Design the palm half of a toy robot's left glove. The seam is z = 0 with the palm below it; x runs from the elbow along the fingers, and the thumb is toward −y. The back half's outline is 15.5 mm either side of x at x = 11 mm and 24.9 mm at x = 44 mm. It offers a boss for a 2.6 mm screw at (44, 4) and 3.1 mm holes at (29.5, ±7). Together the halves hold three parts. The 25 mm wrist ends at x = 24 mm, with lugs 2.1 mm thick and 6 mm wide reaching y = ±16.5 mm. The finger block's flange spans x = 51 to 52.5 mm and y = ±7.5 mm and reaches 10 mm either side of the seam, behind three 17.2 mm fingers at 15 mm pitch. The thumb, rooted at (33, −16) and angled 47° toward −y, has a neck 11.2 mm across and 1.7 mm long. A child pulls with 70 N; nothing may come loose. 100,000 a year.

Three loose parts must be locked by closing one seam, so the palm is a 1.5 mm ABS shell whose ribs all rise toward that seam and draw with it from the mould.

Ribs 1.2 mm thick do the holding. One cradles the wrist just before its lugs, and others stand behind and beside them. Two more enclose the fingers' flange, with short ones at its ends, and one drops into the thumb's neck. The openings for wrist, fingers and thumb have 0.1 mm of play.

Two pegs, 2.9 mm at the tip and 6 mm high, align the halves while the seam's cement sets. One screw enters from the palm through an 8 mm tube with a 1.6 mm seat; its head sits in a 5.6 mm counterbore, out of reach of the child's skin. The front edge curves forward over the knuckles, from x = 50.7 mm at the sides to 59 mm in the middle.

CAD program (CadQuery, mm):

```python
"""Left palm."""

import math
import cadquery as cq

THIN = 1.5
RIB = 1.2
DRAFT, BORE_DRAFT = 0.8, 0.6
PLAY = 0.1  # a side, between mouldings that are fixed to each other
LEFT, RIGHT = -1, 1
SIDES = (LEFT, RIGHT)
CLEAR, WELL, SEAT = 2.9, 5.6, 1.6
TUBE = WELL + 2 * RIB
PEG = 3.0
WRIST_D = 25
GLOVE = [(11, 15.5, 14.8, 14.4), (20, 20.2, 15.5, 14.2), (32, 23.3, 15.5, 13.8), (44, 24.9, 14.8, 13.4), (53, 24, 13.2, 12.4), (59, 17.5, 10.4, 10), (62.5, 9, 6, 6)]  # along, half width, back, palm
GLOVE_SCREW, KNUCKLES = (44, -4), (17, 59)
GLOVE_PINS = [(29.5, s * 7) for s in SIDES]  # cemented, like the seam
LUG_X, LUG_T, LUG_W, LUG_REACH = 22, 2, 6, 16.5
FINGER_R = 8.6
FINGER_PITCH = 15
FINGER_ROOT = 51
THUMB_AT, THUMB_ANGLE, THUMB_L, THUMB_R, THUMB_NECK = (33, 16), 47, 32, 8, 5.6
X, Y, Z = cq.Vector(1, 0, 0), cq.Vector(0, 1, 0), cq.Vector(0, 0, 1)


def sin(degrees):
    return math.sin(math.radians(degrees))


def cos(degrees):
    return math.cos(math.radians(degrees))


def tan(degrees):
    return math.tan(math.radians(degrees))


def post(at, way, d, length, draft=DRAFT):
    """A round post or core pin, d across where it starts, that widens along its way by the draft."""
    at = cq.Vector(at)
    if draft:
        return cq.Solid.makeCone(d / 2, d / 2 + length * tan(draft), length, at, way)
    return cq.Solid.makeCylinder(d / 2, length, at, way)


def blade(at, way, across, wide, thick, length, draft=DRAFT):
    """A rib, wide by thick where it starts, that widens along its way by the draft."""
    grow = length * tan(draft)
    return (
        cq.Workplane(cq.Plane(origin=at, xDir=across, normal=way))
        .rect(wide, thick)
        .workplane(offset=length)
        .rect(wide + 2 * grow, thick + 2 * grow)
        .loft(ruled=True)
    )


def peg(tip, way, length):
    """A peg, from its tip to its root."""
    return post(tip, way, PEG - PLAY, length, BORE_DRAFT)


def well(at, way, deep=60):
    """A screw's clearance hole through a seat that starts at at, and the counterbore behind it."""
    return [post(at - way * 2, way, CLEAR, SEAT + 3, 0), post(at + way * SEAT, way, WELL, deep, BORE_DRAFT)]


def thumb_solid(grow=0.0):
    """Along x, from a flange and a neck inside the glove."""
    neck, r = THUMB_NECK + grow, THUMB_R + grow
    tip = (THUMB_L + grow, 0)
    return (
        cq.Workplane("XY")
        .polyline([tip, (-grow, 0), (-grow, neck + 1.2), (THIN + grow, neck + 1.2), (THIN + grow, neck), (3.2 - grow, neck), (3.2 - grow, neck + 0.9)])
        .spline([(18, r), (THUMB_L - 4 + grow, 0.72 * r), tip], tangents=[(1, 0.15), (0, -1)], includeCurrent=True)
        .close()
        .revolve(360, (0, 0, 0), (1, 0, 0))
    )


def glove_solid(grow=0.0):
    """The glove's palm, lofted from the cuff to the knuckles."""
    sections = []
    for k, (x, high, _, palm) in enumerate(GLOVE):
        steep = math.hypot(1, max(0, GLOVE[k - 1][1] - high) / (x - GLOVE[k - 1][0])) if k else 1.1
        shift = grow * ((k == len(GLOVE) - 1) - (k == 0) + 0.6 * (k == len(GLOVE) - 2))
        more = grow * min(steep, 1.2)
        section = cq.Workplane("YZ", origin=(x + shift, 0, 0.2)).ellipse(high + more, palm + more + 0.2)
        sections.append(section.val())
    return cq.Workplane(obj=cq.Solid.makeLoft(sections))


def glove_openings(side, gap=PLAY):
    """Where forearm, fingers and thumb pass the glove's wall."""
    mouth = (
        cq.Workplane("YZ", origin=(FINGER_ROOT - PLAY - gap, 0, 0))
        .rect(2 * (FINGER_PITCH + FINGER_R + gap), 2 * (FINGER_R + gap))
        .extrude(15)
        .edges("|X")
        .fillet(FINGER_R - 0.6 + gap)
    )
    thumb = (
        thumb_solid(gap)
        .rotate((0, 0, 0), (0, 0, 1), side * THUMB_ANGLE)
        .translate((THUMB_AT[0], side * THUMB_AT[1], 0))
    )
    return [post((0, 0, 0), X, WRIST_D + 2 * gap, LUG_X + LUG_T, 0), mouth, thumb]


side = LEFT

way = Z * -1
screw, *pins = (cq.Vector(x, side * y, 0) for x, y in (GLOVE_SCREW, *GLOVE_PINS))
along = cq.Vector(cos(THUMB_ANGLE), side * sin(THUMB_ANGLE), 0)

ribs = [
    blade((LUG_X - PLAY - RIB / 2, 0, 0), way, Y, 48, RIB, 20, BORE_DRAFT),  # second cradle of the wrist, before its lugs
    *[blade((LUG_X + LUG_T + PLAY + RIB / 2, s * 18.5, 0), way, Y, 11, RIB, 20, BORE_DRAFT) for s in SIDES],  # ribs behind the lugs
    *[blade((LUG_X + LUG_T / 2, s * (LUG_REACH - 2), -(LUG_W / 2 + PLAY)), way, Y, RIB, LUG_T + 1, 20, BORE_DRAFT) for s in SIDES],  # and beside them
    *[blade((FINGER_ROOT + x, 0, -7.5), way, Y, 26, RIB, 20, BORE_DRAFT) for x in (-RIB / 2 - PLAY, THIN + RIB / 2 + PLAY)],  # ribs either side of the fingers' flange
    *[blade((FINGER_ROOT + THIN / 2, s * (FINGER_PITCH + RIB + 2 * PLAY) / 2, -7.6), way, X, THIN + 1, RIB, 20, BORE_DRAFT) for s in SIDES],  # and at its ends
    blade(cq.Vector(THUMB_AT[0], side * THUMB_AT[1], 0) + along * 2.35, way, along, RIB, 19, 20, BORE_DRAFT),  # rib in the thumb's neck
]
posts = [post(screw, way, TUBE, 20), *[post(pin, way, PEG + 0.4, 20) for pin in pins]]

room = glove_solid(-THIN)
for solid in ribs + posts:
    room = room.cut(solid)

upper_half = cq.Workplane("XY").box(200, 200, 50, centered=(True, True, False))
shell = glove_solid().cut(room).cut(upper_half)
for opening in glove_openings(side):
    shell = shell.cut(opening)

# the edge over the knuckles
x, (y, tip) = FINGER_ROOT - 3 * PLAY, KNUCKLES
radius = (y**2 + (tip - x) ** 2) / (2 * (tip - x))
lean = 20 * tan(1)
beyond = (
    cq.Workplane("XZ")
    .polyline([(x, 0), (70, 0), (70, -20), (x - lean, -20)])
    .close()
    .extrude(30, both=True)
    .cut(cq.Solid.makeCone(radius, radius - lean, 20, cq.Vector(tip - radius, 0, 0), way))
)
shell = shell.cut(beyond)

for hole in well(screw, way, 20):
    shell = shell.cut(hole)
for pin in pins:
    shell = shell.union(peg(pin + Z * 6, way, 6))

result = shell
```
